Safety scanners hang at both sides of a warehouse robot, where trolleys and pallets brush past. A lid already covers each scanner from above; this part shields it around the sides.

Measured from the truck's side panel, the floor and the scanner's middle:
- Lid: 3 mm steel, underside at z 153. Its edge is 112 wide at 83 from the panel, and widens to 174 at 12 from it.
- The panel's lower edge is at z 128. Under it, the edge of the chassis's base plate lies flush with the panel, down to z 116.
- The scanner's case and bracket reach 77 from the panel. The scanner looks out through a window from z 51 to 86, which must stay free all round.
- Take a 500 N shove on the outer face, without leaving it all to the lid's bend at the panel.
- Stand out no more than 139, the truck's width limit.

Hard daily use indoors. Annual need: 600.

A strip of 3 mm S235, cut by laser and bent twice on the press brake, follows the lid's edge and is welded under it. Tumbling takes off the sharp edges that people may brush against.

The strip is 57 high, from z 96 to 153, so its lower edge stays 10 above the scanner's window. Its outer face stands 83 from the panel, which leaves 3 mm between its inner face and the scanner.

The sides flare to 183 at the panel and end about 0.3 short of it. A knock closes that gap, and the strip then pushes straight on the panel and the base plate instead of bending the lid.

The strip's ends touch the panel 177 apart. As a beam without the lid's help it sees 500 × 177 / 4 = 22 Nm on 57 × 3² / 6 = 85.5 mm³, or 259 MPa. That is over the yield of 235: alone, the strip would bend and its sides would spread.

The lid, welded along the strip's top, keeps the sides together. It lies edge-on to the shove, and its 71 mm between 12 and 83 from the panel give 3 × 71² / 6 = 2,520 mm³, on which the same 22 Nm makes only 9 MPa. The front then spans just the 112 between its corners, and sees 500 × 112 / 4 = 14 Nm, or 164 MPa. That stays under the yield.

The part in FreeCAD (millimetres):

```python
"""Guard band. Its ends stand against the side panel, and take a knock off the lid's bend."""

import FreeCAD as App
import Part
from FreeCAD import Vector

HALF = 416
COVER_T = 5
PANEL_Y = HALF - COVER_T  # outside of the side panels
GUARD_X, GUARD_FLARE, GUARD_Y, GUARD_Z, GUARD_T = (66, 178), 36, 494, (96, 156), 3


def both(*corners):
    """Corners of one half, followed by their mirror image."""
    return [*corners, *(Vector(-c.x, c.y, c.z) for c in reversed(corners))]


def upright_edges(shape, points, height):
    """The upright edges that stand on the points."""
    middles = [p + Vector(0, 0, height / 2) for p in points]
    return [e for e in shape.Edges if any(e.CenterOfMass.distanceToPoint(m) < 0.01 for m in middles)]


half, reach = (GUARD_X[1] - GUARD_X[0]) / 2, GUARD_Y - PANEL_Y
height = GUARD_Z[1] - GUARD_T - GUARD_Z[0]

# outer face of the sheet
end = Vector(half + GUARD_FLARE * (1 - 1.5 / reach), 1.5, GUARD_Z[0])
bend = Vector(half, reach, GUARD_Z[0])

# inner face, one sheet thickness further in
side_in = Vector(end.y - bend.y, bend.x - end.x, 0).normalize()
top_in = Vector(0, -1, 0)
inner_end = end + side_in * GUARD_T
inner_bend = bend + (side_in + top_in) * (GUARD_T / (1 + side_in.dot(top_in)))

corners = both(end, bend) + both(inner_end, inner_bend)[::-1]
profile = Part.Face(Part.makePolygon(corners + corners[:1]))
band = profile.extrude(Vector(0, 0, height))

# bends, with an inner radius of one sheet thickness
band = band.makeFillet(2 * GUARD_T, upright_edges(band, both(bend), height))
band = band.makeFillet(GUARD_T, upright_edges(band, both(inner_bend), height))

result = band
Part.show(result)
```
